On the left of a robot's wrist, one cast cover closes a motor's opening, a cable coupler and a bearing with a cable loop. Seal it against dust, water and oil mist. There is no oil inside.

Positions are in mm from the tilt axis, x along the arm:
- Cover outline with corner radii: (-436, ±108, r 22), (-260, ±108, r 300), (92, ±88, r 84).
- M8 screws at (-412, ±88), (-290, ±88), (-220, ±38) and (-30, ±72).
- Motor opening: x -416 to -266, height ±72, with a bay for its plugs back to -429, height ±26.
- Coupler on the joint face: x -258 to -208, height ±22.
- Clamp for the leads, also on the joint face: x -168 to -152, height -24 to 10.
- Bearing bore: 95 across, at the axis. Leads loop round it, about 50 mm out.
- The joint closes to 0.8 mm.
- 300 robots a year, one each.

Two of the eight screws decide this shape. They stand at x = -220, only 38 mm from the centre line, right beside the coupler. A plain ring along the rim would leave them outside the rubber.

So the window has a waist. It is 144 mm high at the motor and narrows to 48 mm at the coupler, which leaves 2 mm above and below it. Then it widens to 108 mm round the clamp and the bearing. Each of the two inner screws keeps 9.5 mm of rubber toward the window. The narrowest strip is 7 mm, behind the bay for the motor's plugs.

- **Material:** 1 mm NBR, which stands oil mist. Squeezed to 0.8 mm, it takes up small errors of the two milled faces.
- **Holes:** 9 mm, so the M8 screws don't drag the sheet as they turn.

A steel-rule die cuts everything at once. The waist costs nothing extra there, only a longer blade.

The model, in FreeCAD:

```python
"""Left gasket, laid flat: the origin is on the tilt axis, x runs along the arm, y is the height and z the thickness."""

import math
import FreeCAD as App
import Part
from FreeCAD import Vector

SIDES = (-1, 1)  # below and above the centre line
CLEAR = {4: 4.5, 5: 5.5, 6: 6.6, 8: 9, 10: 11, 12: 13.5, 16: 17.5, 20: 22}


def both(half):
    """A closed outline from its half on one side of the first axis."""
    return [*half, *((u, -v, r) for u, v, r in reversed(half))]


def figure(points):
    """A face through corners (u, v, radius)."""
    spots, arcs = [Vector(u, v, 0) for u, v, r in points], []
    for k, p in enumerate(spots):
        a = (spots[k - 1] - p).normalize()
        b = (spots[(k + 1) % len(spots)] - p).normalize()
        r, half = points[k][2], a.getAngle(b) / 2
        middle = (a + b).normalize()
        arcs.append((p + a * (r / math.tan(half)), p + middle * (r / math.sin(half) - r), p + b * (r / math.tan(half))))
    edges = []
    for (first, mid, last), (following, _, _) in zip(arcs, arcs[1:] + arcs[:1]):
        edges.append(Part.Arc(first, mid, last).toShape())
        edges.append(Part.LineSegment(last, following).toShape())
    return Part.Face(Part.Wire(edges))


STADIUM = both([(-436, -108, 22), (-260, -108, 300), (92, -88, 84)])
STADIUM_SCREWS = [(x, s * z) for x, z in ((-412, 88), (-290, 88), (-220, 38), (-30, 72)) for s in SIDES]
LEFT_WINDOW = both([(-429, -26, 4), (-416, -26, 4), (-416, -72, 12), (-266, -72, 12), (-266, -24, 4), (-200, -24, 4), (-200, -54, 10), (55, -54, 40)])
thickness = 1

piece = figure(STADIUM).extrude(Vector(0, 0, thickness))
window = figure(LEFT_WINDOW).extrude(Vector(0, 0, thickness))
holes = [Part.makeCylinder(CLEAR[8] / 2, thickness, Vector(u, v, 0)) for u, v in STADIUM_SCREWS]

result = piece.cut([window, *holes])
Part.show(result)
```
